A motor's power-off brake holds its shaft by squeezing a disc between two ground steel faces. Design that disc; 10,000 a year are needed.

- It turns with a square hub, 20 mm across flats with 2.5 mm corner radii, and must slide freely along it. Backlash may be 1.5 degrees at most.
- Springs press with 120 N. The brake must hold 1.3 N m.
- One steel face is a fixed plate with a 30 mm bore. The other is a moving armature, 2.9 mm thick, with a 13.5 mm bore.
- Spacers hold the plate 6.6 mm from the magnet. The armature lies between magnet and disc, and needs 0.2 mm of travel.
- The three spacers are 4.2 mm thick and stand 21.8 mm from the axis, outside the disc.
- Released, the disc spins at 3,000 rpm. It runs dry.

The spacing leaves 6.6 - 2.9 - 0.2 = 3.5 mm for the disc. It is a phenolic lining compound throughout, with static friction of 0.35 to 0.45 on dry steel, so nothing has to be bonded to a carrier. It is press-moulded round a square core and faced to thickness, because the thickness sets the armature's travel.

Torque grows with radius, so the disc reaches out to 38.8 mm across, 0.3 mm short of the spacers. Both faces are relieved by 0.3 mm inside a 33 mm circle. Only the rim bears, at a mean radius of 18 mm: 2 x 0.35 x 120 N x 0.018 m = 1.5 N m at the lowest friction.

The square hole is 20.14 mm across flats. Its play of 0.07 mm a side, at 7.5 mm from the flat's middle, gives about 1.1 degrees of backlash. The rim tapers by one degree to leave the mould.

The part in build123d (millimetres):

```python
"""Friction disc."""

import math
from build123d import *

RIM_DRAFT = 1
DISC_D = 38.8
DISC_T = 3.5
LINING_BORE, LINING_RELIEF = 33, 0.3  # the disc bears on its rim only
HUB_AF = 20
HUB_CORNER = 2.5
HUB_PLAY = 0.14
UP = (Align.CENTER, Align.CENTER, Align.MIN)


def tan(angle):
    return math.tan(math.radians(angle))


def drafted(outline, start, end, angle, edge=0.0):
    """An outline extruded from z = start to end, narrowing by its draft; edge rounds the far rim."""
    prisms = []
    for face in outline.faces():
        with BuildPart() as prism:
            extrude(Pos(0, 0, start) * face, amount=abs(end - start), dir=(0, 0, end - start))
            draft(prism.faces().filter_by(Plane.XY, reverse=True), Plane((0, 0, start), z_dir=(0, 0, end - start)), angle)
            if edge:
                fillet(prism.edges().group_by(Axis.Z)[-(end > start)], edge)
        prisms.append(prism.part.solid())
    return Part(prisms)


def disc(d):
    with BuildSketch() as outline:
        Circle(d / 2)
    return outline.sketch


stock = 0.0

with BuildPart() as lining:
    add(drafted(disc(DISC_D + 2 * stock * tan(RIM_DRAFT)), -stock, DISC_T + stock, RIM_DRAFT))
    with BuildSketch(Plane.XY.offset(-stock)):
        RectangleRounded(HUB_AF + HUB_PLAY, HUB_AF + HUB_PLAY, HUB_CORNER, rotation=45)
    extrude(amount=DISC_T + 2 * stock, mode=Mode.SUBTRACT)
    with Locations(Location((0, 0, DISC_T - LINING_RELIEF)), Location((0, 0, LINING_RELIEF), (180, 0, 0))):
        Cone(LINING_BORE / 2 - LINING_RELIEF, LINING_BORE / 2 + LINING_RELIEF, 2 * LINING_RELIEF, align=UP, mode=Mode.SUBTRACT)

result = lining.part
```
